Spray and dust (IP54, -20 to 60 °C) must be kept out of the joint between an actuator's aluminium tube and its plastic front cap. The tube's end has a 1.4 mm wall and an outline of 13 mm radius about the rod's axis, with flanks that taper at 21° to a flat at x = 19.5 and corners of 3 mm radius; behind the flat, a recess 9 mm wide leaves only 1 mm of wall; the cap has a land 0.8 mm high that starts 1.1 mm inside this outline and rests on the tube. Only two M2.5 screws at (13, ±5.6) pull the cap down, so the side at x = -13 gets little force; 50,000 joints a year.

With both screws on one side, the seal has to close under a small force at the other. Solid rubber would push the cap up there, so I use foam.

The land fixes the gap at 0.8 mm. A sheet of 1.2 mm is then squeezed by 0.4 / 1.2 = 33%, which suits closed-cell foam and leaves some reserve if the cap sits slightly askew. Open cells would still let water through at this squeeze.

The ring follows the tube's outline and is 1 mm wide, so it stops 0.1 mm short of the land and cannot be pinched under it. The screws pass inside the ring, so it needs no eyes. It is cut from sheet in one stroke.

CAD program (CadQuery, mm):

```python
"""Cap gasket."""

from math import cos, radians, sin, tan
import cadquery as cq

FOAM = 1.2
GASKET_W = 1
BOX_END = 19.5
TUBE_R = 13
TUBE_TAPER = 21
TUBE_CORNER = 3


def polar(r, angle):
    return r * cos(radians(angle)), r * sin(radians(angle))


def tube(height, inset=0):
    """Round about the rod, drawn out toward +x for the switches."""
    r, end = TUBE_R - inset, BOX_END - inset
    x, y = polar(r, 90 - TUBE_TAPER)
    tip = y - (end - x) * tan(radians(TUBE_TAPER))
    return (
        cq.Workplane("XY")
        .moveTo(x, -y)
        .lineTo(end, -tip)
        .lineTo(end, tip)
        .lineTo(x, y)
        .threePointArc((-r, 0), (x, -y))
        .close()
        .extrude(height)
        .edges("|Z")
        .edges(">X")
        .fillet(TUBE_CORNER - 1.5 * inset)
    )


thickness = FOAM

result = tube(thickness).cut(tube(thickness, GASKET_W))
```
